A mains-powered bench instrument needs 800 top covers a year that stay under 60 °C, stand wiping with 70% ethanol, and come off with a screwdriver so that its press can be wound up by hand. Heights are from the side panels' top flanges, which are 10.5 mm wide, have outer faces 193 mm apart and can carry the cover: in front, the 197 mm wide bezel ends in a 2.5 mm wall, crowned to R880 with its top at 19 mm and open underneath, and 193.5 mm behind that edge is the outer face of the rear panel, 12 mm high, with M4 threads 5 mm up and 55 mm either side of the middle. A motor 42 mm square, centred 24 mm behind the bezel's edge, reaches 12.5 mm up.

Two screws at the back should be all that has to be undone on this cover, since someone has to take it off to wind up the press. A tongue 120 mm wide therefore reaches 6 mm under the bezel's edge, 0.2 to 0.3 mm below its wall, and holds the front down.

It is moulded in flame-rated PC-ABS, which gives the R880 crown and the skirt in one piece, with walls of 2.5 to 3 mm. The top's inner face is 16.5 mm up in the middle, 4 mm above the motor.

Six ribs, 1.2 mm thick, stand on the side panels' flanges and carry the cover. Two more beside each screw end 0.1 mm from the rear panel, so tightening can't pull the skirt in.

The skirt leans 3° inside, which gives the mould halves a slope to shut on at the open front. The two 4.5 mm screw holes lie across the mould's pull. They are drilled afterwards, which saves slides in the mould.

The part in CadQuery (millimetres):

```python
"""Top cover. The tops of the side panels' flanges are at z = 210.5, the bezel's edge is at y = -72, and +Y points to the rear."""

import math
import cadquery as cq

HALF = 98.5
TOP = 229.5
REAR = 125
WALL, DRAFT = 2.5, 1
SHUT_OFF = 3
CROWN = 880
EDGE_R = 2.5
COVER_Y = -72
COVER_Z = 211
COVER_SCREWS = [(s * 55, 215.5) for s in (-1, 1)]
TONGUE_W, TONGUE_L, COVER_RIBS = 120, 6, (-50, 25, 100)
SIDE_X = 96.5
SHEET = 1.5
PANEL_Y = 120
CLEAR = {3: 3.4, 4: 4.5, 5: 5.5, 6: 6.6}
LEAN = math.tan(math.radians(DRAFT))


def pair(pitch, at=(0, 0)):
    return [(at[0] + i * pitch / 2, at[1]) for i in (-1, 1)]


def crown(inset):
    """The cylinder whose top is the crown, inset from its outer face."""
    return cq.Workplane("XZ", origin=(0, 0, TOP - CROWN)).circle(CROWN - inset).extrude(200, both=True)


def cover_form(inset=0, front=COVER_Y + 0.2, draft=DRAFT):
    """The crowned top down to its skirt's edge, inset from its outer face."""
    form = (
        cq.Workplane("XY", origin=(0, REAR + 0.5 - inset - 130, COVER_Z))
        .rect(2 * (HALF - inset), 260)
        .extrude(25, taper=draft)
        .intersect(crown(inset))
    )
    if inset <= WALL:
        form = (
            form.edges()
            .filter(lambda e: e.Center().z > COVER_Z + 1 and e.Center().y > -100)
            .fillet(EDGE_R + 0.5 - inset)
        )
    behind = (
        cq.Workplane(cq.Plane(origin=(0, front, COVER_Z), xDir=(1, 0, 0), normal=(0, 1, -LEAN / 2)))
        .rect(400, 400)
        .extrude(400)
    )
    return form.intersect(behind)


def rib(x, y, z, width, length):
    """A rib that widens upwards by half a degree a side."""
    grow = 2 * 20 * math.tan(math.radians(0.5))
    return (
        cq.Workplane("XY", origin=(x, y, z))
        .rect(width, length)
        .workplane(offset=20)
        .rect(width + grow, length + grow)
        .loft(ruled=True)
    )


def cover_moulding():
    # tucks under the bezel
    tongue = (
        cover_form(WALL - 0.2)
        .union(cover_form(WALL + 0.3, -100))
        .cut(cover_form(WALL + 1.9, -100))
        .intersect(
            cq.Workplane("XY", origin=(0, COVER_Y - TONGUE_L, TOP))
            .box(TONGUE_W, TONGUE_L + 2.5, 30, centered=(True, False, True))
        )
    )

    # stand on the side panels and back the screws
    ribs = cq.Workplane("XY")
    for s in (-1, 1):
        for y in COVER_RIBS:
            ribs = ribs.union(rib(s * (SIDE_X - 4.5), y, COVER_Z - 0.5, 7, 1.2))
            ribs = ribs.union(rib(s * (SIDE_X - 1.2), y, COVER_Z, 2, 1.2))
    for screw_x, _ in COVER_SCREWS:
        for x, y in pair(7, (screw_x, PANEL_Y + SHEET + 0.1)):
            ribs = ribs.union(rib(x, y + 1, COVER_Z, 1.2, 2))
    ribs = ribs.intersect(crown(1))

    return cover_form().cut(cover_form(WALL, -100, SHUT_OFF)).union(tongue).union(ribs)


screw_holes = (
    cq.Workplane("XZ", origin=(0, REAR, 0))
    .pushPoints(COVER_SCREWS)
    .circle(CLEAR[4] / 2)
    .extrude(2 * WALL, both=True)
)
cover = cover_moulding().cut(screw_holes)

result = cover
```
